- Holds a router spindle's rear bearings and shuts dust out of its motor. 24,000 rpm, up to 60 K of warming.
- Datum: the motor housing's rear face, bore 61 mm. Four M3 threads sit at 34.5 mm radius in ribs 5.5 mm wide. Air enters ducts between the ribs, outside 69 mm diameter. A sleeve of 76 mm bore surrounds the housing and reaches 30 mm behind.
- Two 7002 bearings, 32 mm across, lie from 7 mm in front to 11 mm behind. They carry 100 N sideways, and their outer rings must slide 0.5 mm forward.
- Eight springs, 4.2 mm across on a 27 mm circle, stand 10 to 20 mm in front. They push a 3 mm ring rearward with 65 N.
- Shaft: 18.5 mm. Its nut's 37 mm flange turns 15.8 to 19.5 mm behind.
- M4 screws pass at 34.5 mm radius, 30 degrees before each M3.
- At 26 mm radius, three leads pass 38 degrees after an M3, and an M4 earth lug sits at 82. Angles run anticlockwise, seen from the front.
- 3,000 a year.

The bearings must slide, yet not rattle, from cold to hot. An aluminium bore would open 32 x 11e-6 x 60 = 0.02 mm more than the bearings, so the housing is C45 steel. It is turned from a forged blank, and the bore is ground to 32.009 to 32.020 mm.

Eight pockets of 4.5 mm guide the springs. The bore's shoulder stands 0.5 mm in front of the thrust ring, which is the travel asked for.

A spigot of 60.98 mm, 8 mm long, centres the part in the motor housing. The flange is only 64 mm across, which leaves the ducts open and clears the M4 screws by 0.5 mm. Four lobes, 6.5 mm wide, reach out to the M3 threads and end 0.3 mm short of the sleeve. They stand behind the ribs and so cover little of the ducts.

Rubbing seals would burn at this speed. Instead the bore closes to 0.3 mm round the shaft, and a 37.6 mm step leaves 0.3 mm round the nut's flange. The leads pass a 6 mm hole, to be potted. The earth screw has its own M4 thread.

CAD program (CadQuery, mm):

```python
"""Rear housing.

z is the spindle's axis, front up. The datum, the motor housing's rear face, lies at z = -200.
"""

from math import cos, hypot, radians, sin, tan
import cadquery as cq

GAP = 0.3  # labyrinth gaps
BODY_D = 80
SLEEVE_L = 230
SCREWS, SCREW_R = 4, 34.5
HOUSING_L = 200
REAR_SPIGOT_D = 61
TAP_DRILL = {3: 2.5, 4: 3.3}
CLEARANCE = {3: 3.4, 4: 4.5}
FLANGE_D = 64
LOBE_BLEND = 4.5
SPIGOT_L = 8
SPIGOT_PLAY = 0.02
RELIEF_W, RELIEF_DEPTH = 2, 0.3  # run-outs of the grinding wheel
LABYRINTH_D = 37
LABYRINTH_L = 3
B7002 = (15, 32, 9, 4.8, 11)
REAR_OD = B7002[1]
REAR_SEAT = -193
TAIL_D = 18.5
REAR_HUB_D, REAR_HUB_FRONT, REAR_HUB_END, REAR_FLANGE_T = 42, -177, -218, 5
REAR_LOBE_W = 6.5
REAR_LOBE_TIP_D = 75.4
LEAD_R, LEAD_D, LEAD_ANGLE, EARTH_ANGLE = 26, 6, 38, 82  # angles from a rear lobe
SPRINGS = 8
SPRING_R = 13.5
SPRING_L = 10
POCKET_D = 4.5
THRUST_T = 3
FLOAT = 0.5
EARTH_DEPTH = 8
REAR_FLANGE = -HOUSING_L - REAR_FLANGE_T
SPRING_SEAT = REAR_SEAT + THRUST_T


def polar(r, angle):
    return r * cos(radians(angle)), r * sin(radians(angle))


def turned(outside, inside, origin=(0, 0, 0)):
    """A solid turned about z from its (diameter, z) corners."""
    points = [(d / 2, z) for d, z in outside + inside[::-1]]
    return cq.Workplane("XZ", origin=origin).polyline(points).close().revolve(360, (0, 0), (0, 1))


def relief(d, shoulder, way, inside=False):
    """The corners of a run-out groove, from a ground diameter to its shoulder; way points away from the shoulder."""
    root = d + 2 * RELIEF_DEPTH * (1 if inside else -1)
    return [(d, shoulder + way * RELIEF_W), (root, shoulder + way * RELIEF_W), (root, shoulder)][::way]


def tapped_hole(d, depth, origin):
    """A hole along +z with the drill's point, drilled three pitches deeper than its thread."""
    drill = TAP_DRILL[d]
    full = depth + 3 * (d - drill)
    return turned([(d, 0), (d, depth), (drill, depth), (drill, full)],
                  [(0, 0), (0, full + drill / 2 * tan(radians(31)))], origin)


REAR_SPIGOT = REAR_SPIGOT_D - SPIGOT_PLAY
REAR_BORE_D = REAR_OD + 0.02  # the rear bearings slide in it
REAR_STEP = REAR_HUB_END + LABYRINTH_L
REAR_HOUSING = (
    [(REAR_HUB_D - 2, REAR_HUB_FRONT), (REAR_HUB_D, REAR_HUB_FRONT - 1), (REAR_HUB_D, SPIGOT_L - HOUSING_L),
     (REAR_SPIGOT_D - 1, SPIGOT_L - HOUSING_L), (REAR_SPIGOT, SPIGOT_L - HOUSING_L - 0.5),
     *relief(REAR_SPIGOT, -HOUSING_L, 1), (REAR_LOBE_TIP_D, -HOUSING_L), (REAR_LOBE_TIP_D, REAR_FLANGE),
     (REAR_HUB_D, REAR_FLANGE), (REAR_HUB_D, REAR_HUB_END + 1), (REAR_HUB_D - 2, REAR_HUB_END)],
    [(TAIL_D + 2 * GAP, REAR_HUB_FRONT), (TAIL_D + 2 * GAP, SPRING_SEAT + FLOAT), *relief(REAR_BORE_D, SPRING_SEAT + FLOAT, -1, inside=True),
     (REAR_BORE_D, REAR_STEP + 0.5), (REAR_BORE_D + 1, REAR_STEP), (LABYRINTH_D + 2 * GAP, REAR_STEP), (LABYRINTH_D + 2 * GAP, REAR_HUB_END)])


def rear_flange():
    base = cq.Workplane("XY", origin=(0, 0, -SLEEVE_L))
    return (
        base.circle(FLANGE_D / 2).extrude(SLEEVE_L)
        .union(base.rect(BODY_D, REAR_LOBE_W).extrude(SLEEVE_L))
        .union(base.rect(REAR_LOBE_W, BODY_D).extrude(SLEEVE_L))
        .edges("|Z")
        .filter(lambda e: abs(hypot(e.Center().x, e.Center().y) - FLANGE_D / 2) < 0.01)
        .fillet(LOBE_BLEND)
    )


flange_plane = cq.Workplane("XY", origin=(0, 0, REAR_FLANGE))
screw_holes = flange_plane.polarArray(SCREW_R, 0, 360, SCREWS).circle(CLEARANCE[3] / 2).extrude(REAR_FLANGE_T)
lead_hole = (
    flange_plane.pushPoints([polar(LEAD_R, LEAD_ANGLE)])
    .circle(LEAD_D / 2).extrude(REAR_FLANGE_T + SPIGOT_L)
)
earth_hole = tapped_hole(4, EARTH_DEPTH, (*polar(LEAD_R, EARTH_ANGLE), REAR_FLANGE))
spring_pockets = (
    cq.Workplane("XY", origin=(0, 0, SPRING_SEAT))
    .polarArray(SPRING_R, 0, 360, SPRINGS)
    .circle(POCKET_D / 2).extrude(SPRING_L)
)

result = (
    turned(*REAR_HOUSING)
    .intersect(rear_flange())
    .cut(screw_holes)
    .cut(lead_hole)
    .cut(earth_hole)
    .cut(spring_pockets)
)
```
